- The rising platform of a 600 kg pallet lift; it carries a turntable.
- Datum: the turntable's axis; x across, y forward.
- Slewing ring: fixed race 200 to 249 diameter, eight M8 on a 222 circle from 22.5°, 6 mm dowels at 0° and 180°. Its outer race, 305 across, turns 5 above the deck.
- Four lifting links: forks below, one M8 each from above, at (±80, ±110). Up to 5 kN push or 2 kN pull.
- Four welded guide sleeves, 36 diameter, at (±125, ±120).
- Gearbox below: 40 mm spigot and four M6 at ±23, centred at radius 175, -80°.
- M8 switch at radius 182, 100°.
- A sheet hoop, 424 inside, screwed on radially.
- Two sheet covers and four cable clamps, M4.
- A camera looks up through the middle: 100 clear.
- 300 a year.

The deck passes the load from the ring to the links. Their screws stand 136 from the axis, close outside the ring's bolts at 111, so the lever is short: 5 kN x 25 mm on a 90 x 9 mm section gives 103 MPa. A 10 mm S355 plate does that.

The outline follows the interfaces. A disc of 280 diameter lies under the ring. Four arms, 90 wide, reach out to the sleeves and the hoop. A 76 wide strip across the disc carries the gearbox at one end and the switch at the other. The rest is left open to save weight, and the sheet covers close it.

The plate is laser-cut and the sleeves are welded in. Welding warps it, so the ring's seat, 250 across and 1 deep, is milled afterwards, and the holes are made in a jig. Link and gearbox screws are countersunk, because the outer race passes over most of them. The hoop's four M4 threads run into the plate's edge. The 164 mm centre hole frees the camera's view.

The part in build123d (millimetres):

```python
"""Lift deck."""

import math
from build123d import *

FACED = 1
STROKE, LEVER, TUBE_Z, FRONT_TUBE, REAR_TUBE = 60, 60, 110, 54, -166
RAISED = math.degrees(math.asin(STROKE / 2 / LEVER))  # the bell cranks swing this far each way
LINK_X = 80
LINK_L, LUG_Y, TIE_L = 95, 110, FRONT_TUBE - REAR_TUBE
POST_AT = (125, 120)
SLEEVE_D = 36
RING_RACE = 249
INNER_PCD = 222
DECK_T, DECK_R, DECK_HUB, DECK_HOLE, LOBE_W, LOBE_ANGLE = 10, 212, 140, 164, 90, 50
MODULE = 2.5
RING_TEETH = 120
PINION_TEETH = 20
PINION_R = MODULE * (RING_TEETH + PINION_TEETH) / 2
PINION_TURN = 10  # pinion and zero switch stand so far round from the middle, which gives the braked servo its room
TABLE_BOX = 64
TABLE_SPIGOT = 40
TABLE_SCREWS = [(x, y) for x in (-23, 23) for y in (-23, 23)]
ZERO_R = 182
HOOP_TAP = 8
HOOP_ANGLES = (LOBE_ANGLE, 180 - LOBE_ANGLE, 180 + LOBE_ANGLE, -LOBE_ANGLE)
TONGUE_W = TABLE_BOX + 12
CLAMP_REACH = 9
CABLE_CLAMPS = [(6, 52, 74, 1), (6, 100, -60, 1), (4, 43, 88, -1), (4, 90, -48, -1)]  # under the deck: cable, x, y, side of the screw
METRIC = {3: (0.5, 3.4, 2.5, 5.5), 4: (0.7, 4.5, 3, 7), 5: (0.8, 5.5, 4, 8.5), 6: (1, 6.6, 5, 10), 8: (1.25, 9, 6, 13), 10: (1.5, 11, 8, 16)}
CLEAR = {d: row[1] for d, row in METRIC.items()}
DOWEL_HOLE = 5.98
Z = Vector(0, 0, 1)
SIDES = (1, -1)


def polar(radius, angle, about=(0, 0)):
    return (about[0] + radius * math.cos(math.radians(angle)), about[1] + radius * math.sin(math.radians(angle)))


def circle_of(diameter, count, start=0):
    return [polar(diameter / 2, start + 360 * k / count) for k in range(count)]


def shifted(spots, by):
    return [(x + by[0], y + by[1]) for x, y in spots]


ARM_TIPS = [polar(LEVER, RAISED, (y, TUBE_Z)) for y in (FRONT_TUBE, REAR_TUBE)]
LUG_Z = ARM_TIPS[0][1] + math.sqrt(LINK_L**2 - (LUG_Y - ARM_TIPS[0][0]) ** 2)
LUG_PINS = [(LUG_Y, LUG_Z), (LUG_Y - TIE_L, LUG_Z)]
PINION_AT, ZERO_AT = polar(PINION_R, PINION_TURN - 90), polar(ZERO_R, PINION_TURN + 90)
LUGS = [(s * LINK_X, y) for s in SIDES for y, _ in LUG_PINS]
POSTS = [(u * POST_AT[0], v * POST_AT[1]) for u in SIDES for v in SIDES]
RING_SCREWS = circle_of(INNER_PCD, 8, 22.5)
RING_DOWELS = circle_of(INNER_PCD, 2)


def holes(spots, diameter):
    """Round holes in the open sketch."""
    with Locations(*spots):
        Circle(diameter / 2, mode=Mode.SUBTRACT)


def drill(spots, way, diameter, depth, point=False):
    """Holes in the open part, from each spot along way; point leaves the cone of a 118 degree drill."""
    for at in spots:
        add(Solid.make_cylinder(diameter / 2, depth, Plane(at, z_dir=way)), mode=Mode.SUBTRACT)
        if point:
            add(Solid.make_cone(diameter / 2, 0, 0.3 * diameter, Plane(Vector(at) + way * depth, z_dir=way)), mode=Mode.SUBTRACT)


def sink_d(d):
    """Countersink for an ISO 10642 head."""
    return round(2.24 * d + 0.1, 1)


def countersink(spots, z, d):
    with Locations(*[(x, y, z) for x, y in spots]):
        CounterSinkHole(CLEAR[d] / 2, sink_d(d) / 2, counter_sink_angle=90)


GEAR_COVER_SCREWS = [polar(DECK_R - 12, s * (LOBE_ANGLE + v)) for s in SIDES for v in (-10, 10)]
DECK_M4 = [(s * x, y) for s in SIDES for x, y in GEAR_COVER_SCREWS] + [(x + side * CLAMP_REACH, y) for _, x, y, side in CABLE_CLAMPS]
RING_SEAT = RING_RACE + 1

with BuildPart() as deck:
    with BuildSketch() as shape:
        Circle(DECK_HUB)
        for angle in (LOBE_ANGLE, -LOBE_ANGLE):
            Rectangle(3 * DECK_R, LOBE_W, rotation=angle)
        Rectangle(TONGUE_W, 3 * DECK_R, rotation=PINION_TURN)
        Circle(DECK_R, mode=Mode.INTERSECT)
        fillet([v for v in shape.vertices() if math.hypot(v.X, v.Y) < DECK_R - 1], 5)
        holes([(0, 0)], DECK_HOLE)
        holes(POSTS, SLEEVE_D + 0.3)
        holes([PINION_AT], TABLE_SPIGOT)
        holes([ZERO_AT], CLEAR[8])
        holes(RING_SCREWS, 8)
        holes(RING_DOWELS, DOWEL_HOLE)
        holes(DECK_M4, 4)
    extrude(amount=DECK_T)
    drill([(0, 0, DECK_T)], -Z, RING_SEAT, FACED)
    countersink(shifted(TABLE_SCREWS, PINION_AT), DECK_T, 6)
    countersink(LUGS, DECK_T, 8)
    for angle in HOOP_ANGLES:
        drill([(*polar(DECK_R, angle), DECK_T / 2)], -Vector(polar(1, angle)), 4, HOOP_TAP)
        drill([(*polar(DECK_R, angle), DECK_T / 2)], -Vector(polar(1, angle)), 3.3, HOOP_TAP + 2, point=True)

result = deck.part
```
